At the front of a servo motor's rotor, something must offer metal for balancing and keep the magnets from moving forward; 20,000 are needed a year. The core's front face is the datum. Behind it, ten magnets lie between radii of 37 and 41 mm, and their flux must not be short-circuited. The shaft is 30 h5 there, and its 36 mm collar will clamp the piece against the core. A fixed plate stands 3 mm ahead of the datum, and the winding's insulators leave a clear diameter of 86 mm. One correction must be able to take 12 g mm, and the rotor runs at up to 3,000 rpm.

Because the ring touches the magnets' ends, it must not be magnetic. A plain carbon steel ring would lead their flux round the air gap, so this one is austenitic 304.

It is 2 mm thick, which leaves 1 mm to the fixed plate. The outside is 82 mm, level with the magnets' crowns, so it covers their ends fully and stays 2 mm clear of the insulators. The 30.04 mm bore slides on the shaft, and the ring is bonded to the core.

Balancing is done by drilling. A 6 mm hole removes π/4 x 6² x 2 x 0.0079 = 0.45 g, which at a radius of 32 mm is 14 g mm. The ring is left whole, with no holes of its own, so a correction can go at any angle. Bore and rim are stamped in one stroke of a compound die, so the ring itself adds little imbalance. Tumbling takes off the burrs.

The part in build123d (millimetres):

```python
"""Balance ring, austenitic. It is drilled to balance the rotor's front plane: a hole of 6 at a radius of 32 takes 14 g mm.

z = 0 is the ring's front face, against the shaft's collar; the core's front face is at z = 2.
"""

from build123d import *

ROTOR_D = 82
BALANCE_D = ROTOR_D
BALANCE_RING_T, CORE_PLAY = 2, 0.04  # the front balancing plane; it runs 1 behind the fixed plate
CORE_SEAT_D = 30
ON_BASE = (Align.CENTER, Align.CENTER, Align.MIN)
outside = BALANCE_D
inside = CORE_SEAT_D + CORE_PLAY
length = BALANCE_RING_T

with BuildPart() as ring:
    Cylinder(outside / 2, length, align=ON_BASE)
    Hole(inside / 2)

result = ring.part
```
